- Middle body of a small waterproof servo. It holds the motor and carries off its heat: 26 W for 2 s, about 3 W lasting.
- Datum: centre of the lower face, z up. Covers meet it at z = 0 and 20.5, flush at 40 x 20 mm, corners R1.3.
- Motor: 17 mm can on y = -9.4, top at z = 14.6, passing out below.
- Deck: frame 17.18 x 37.18 mm rests at z = 17.6. Below it hangs a round-ended tray, 17.05 wide about y = ±10, down to z = 14.6.
- Sensor housing under the deck: 15.8 mm round at y = 10.
- Lower cover's lip: 17.05 x 37.05, 1.2 high, with a 1 mm board on it.
- Upper cover's tongue: 18.94 x 38.94, 1.2 deep.
- Seal at each joint: 0.8 mm cord, 0.65 high when closed, outside lip and frame.
- Four 2 mm screws pass at x ±7.4, y ±17.4.
- Hosed down. 60,000 a year.

Heat decides the material, and one constant section decides the process. I extrude 6063-T6, saw it, mill both ends and anodise it.

The section has a 17.3 mm cradle, which leaves 0.15 mm round the motor for heat-conducting adhesive, and a 17 mm wide bay for the sensor and wires. The screw ports are 2.3 mm wide and open into the hollow, so the die needs no thin separate cores.

Everything that changes with height is milled from the ends. A 17.2 x 37.2 mm rebate goes 2.4 mm deep below, for lip and board, and 2.9 mm deep above, where its floor carries the deck's frame. Outside it, a 19 x 39 mm step holds the seal. The step is 0.65 mm deep below and 1.85 mm above, where the tongue enters too. That leaves a rim of 0.5 mm, the thinnest wall in the part. A round-ended well, 17.2 mm wide, clears the deck's tray by 0.2 mm underneath.

CAD program (FreeCAD, mm):

```python
"""Middle case."""

import FreeCAD as App
import Part
from FreeCAD import Vector

CASE_W, CASE_L, CASE_R = 20, 40, 1.3
LOWER_JOINT, UPPER_JOINT = 7, 27.5  # the two seams; these, DECK_Z and FRAME_Z are heights over the servo's base, 7 below the part's lower face
BORE_W, BORE_L, BORE_R = 17.2, 37.2, 1.3  # rebates in the middle case; outside the ring's step they leave a rim of 0.5
SPIGOT_H = 1.2
TONGUE_H = 1.2
SCREW_X, SCREW_Y = 7.4, 17.4
SCREW_PORT = 2.3
OUTPUT_Y = 10
LAST_CENTRES = 10.75
FIRST_CENTRES = 8.65
PIN_Y = OUTPUT_Y - LAST_CENTRES
MOTOR_Y = PIN_Y - FIRST_CENTRES
DECK_Z = 21.6
FRAME_Z = 24.6
CRADLE_D, CRADLE_GAP = 17.3, 12.4  # heat-conducting adhesive fills the cradle round the motor
BAY_W, BAY_START_Y = 17, -1.8
RELIEF_H = 0.2
BOARD_T = 1
BOARD_REBATE = SPIGOT_H + BOARD_T + RELIEF_H  # a thick board can't hold the cover off its ring
GROOVE_W, GROOVE_H = 0.9, 0.65
SCREWS = [(x, y) for y in (-SCREW_Y, SCREW_Y) for x in (-SCREW_X, SCREW_X)]


def slot(start, end, width):
    """Face with round ends about start and end."""
    along = (end - start).normalize() * (width / 2)
    side = Vector(-along.y, along.x, 0)
    outline = [
        Part.LineSegment(start - side, end - side),
        Part.Arc(end - side, end + along, end + side),
        Part.LineSegment(end + side, start + side),
        Part.Arc(start + side, start - along, start - side),
    ]
    return Part.Face(Part.Wire([curve.toShape() for curve in outline]))


def stadium(width, z=0):
    """Outline with round ends about y = ±10."""
    return slot(Vector(0, -OUTPUT_Y, z), Vector(0, OUTPUT_Y, z), width)


def rounded_box(width, length, radius, z, h):
    """Box centred on the z axis, standing on z, with its upright edges rounded."""
    box = Part.makeBox(width, length, h, Vector(-width / 2, -length / 2, z))
    return box.makeFillet(radius, [e for e in box.Edges if e.BoundBox.ZLength > h / 2])


def rebate(grow, z, h):
    """Block parallel to the middle case's rebates, grow outside them."""
    return rounded_box(BORE_W + 2 * grow, BORE_L + 2 * grow, BORE_R + grow, z, h)


def case_void(h):
    """The hollow of the extruded section: motor cradle, electronics bay and four open screw ports."""
    up = Vector(0, 0, h)
    bay = stadium(BAY_W).extrude(up)
    bay = bay.cut(Part.makeBox(CASE_W, CASE_L, h, Vector(-CASE_W / 2, BAY_START_Y - CASE_L, 0)))
    gap = Part.makeBox(CRADLE_GAP, CRADLE_GAP, h, Vector(-CRADLE_GAP / 2, BAY_START_Y - CRADLE_GAP, 0))
    cradle = Part.makeCylinder(CRADLE_D / 2, h, Vector(0, MOTOR_Y, 0))
    cradle.rotate(Vector(0, MOTOR_Y, 0), Vector(0, 0, 1), 90)  # puts the cylinder's seam inside the bay
    ports = []
    for x, y in SCREWS:
        screw = Vector(x, y, 0)
        inward = Vector(-x, (OUTPUT_Y if y > 0 else MOTOR_Y) - y, 0).normalize()
        ports.append(slot(screw, screw + inward * (2 * SCREW_PORT), SCREW_PORT).extrude(up))
    void = bay.multiFuse([gap, cradle] + ports).removeSplitter()
    corners = [e for e in void.Edges
               if e.BoundBox.ZLength > h / 2 and abs(e.CenterOfMass.y) < CRADLE_GAP / 2]
    return void.makeFillet(0.4, corners)


height = UPPER_JOINT - LOWER_JOINT
case = rounded_box(CASE_W, CASE_L, CASE_R, 0, height).cut(case_void(height))
for top, depth, step in ((False, BOARD_REBATE, GROOVE_H), (True, UPPER_JOINT - FRAME_Z, TONGUE_H + GROOVE_H)):
    for grow, h in ((0, depth), (GROOVE_W, step)):
        case = case.cut(rebate(grow, height - h if top else 0, h)).removeSplitter()

# room for the deck's tray
tray_z = DECK_Z - RELIEF_H - LOWER_JOINT
tray = stadium(BORE_W, tray_z).extrude(Vector(0, 0, height - tray_z))
case = case.cut(tray).removeSplitter()

result = case
Part.show(result)
```
